A toy rover's mast is two 3 mm plates, face to face, standing across a 3 mm deck. It needs a brace against being pushed forward or back: 2 N at the top, 45 mm above the deck.

The brace runs fore and aft through the mast's middle. Each mast plate has a slot for it, 3 mm wide and open at the bottom, that ends 6 mm above the deck. The deck has a slot 14.92 × 2.92 mm, centred under the joint between the plates. The deck's front edge is 10.5 mm ahead of that joint, and a screw head sits 15 mm behind it. The brace goes in before the mast, from above, and a child fits it without glue. 20,000 a year.

A push of 2 N at 45 mm makes 90 N mm. The mast alone would lever over its own 3 mm half-thickness and pull at its feet with 30 N. A brace reaching 10.5 mm each way cuts that to about 9 N, so I make it 21 mm long, flush with the deck's front edge.

It is laser cut from 3 mm plywood, which fits the mast's slots. A notch 6 mm wide comes down from the top to 6 mm above the deck and takes both plates, so the pieces are halved into each other. The brace is 12 mm high and slopes in to 7.5 mm at the top.

The 15 × 3 mm foot is 0.08 mm larger than its slot both ways and holds by pressing. The sheet's thickness and the width of the laser's cut can each vary by as much, so a trial slot in each batch of sheet sets the size of the deck's slot. The foot's lower corners are cut back 0.4 mm to start it.

CAD program (OpenSCAD, mm):

```openscad
// Gusset.

$fn = 96;

PLY = 3;  // basswood plywood, one sheet for every wooden piece; the slots follow the thickness of each batch
TAB_LEAD = 0.4;  // the corners of tabs are cut back as a lead-in
GUSSET_L = 21;
GUSSET_H = 12;
GUSSET_KNEE = 4.5;
GUSSET_TOP = 7.5;
GUSSET_TAB = 15;
eps = 0.01;

// A tab below y = 0, with its root sunk into the body by eps.
module plain_tab(width, length = PLY) {
    polygon([
        [-width / 2, eps],
        [-width / 2, -length + TAB_LEAD],
        [-width / 2 + TAB_LEAD, -length],
        [width / 2 - TAB_LEAD, -length],
        [width / 2, -length + TAB_LEAD],
        [width / 2, eps]
    ]);
}

module gusset() {
    half = [[GUSSET_L / 2, 0], [GUSSET_L / 2, GUSSET_KNEE], [GUSSET_TOP / 2, GUSSET_H]];
    linear_extrude(PLY)
        difference() {
            union() {
                polygon(concat(half, [for (i = [2:-1:0]) [-half[i][0], half[i][1]]]));
                plain_tab(GUSSET_TAB);
            }
            // takes both mast plates
            translate([-PLY, GUSSET_H / 2])
                square([2 * PLY, GUSSET_H / 2 + eps]);
        }
}

gusset();
```
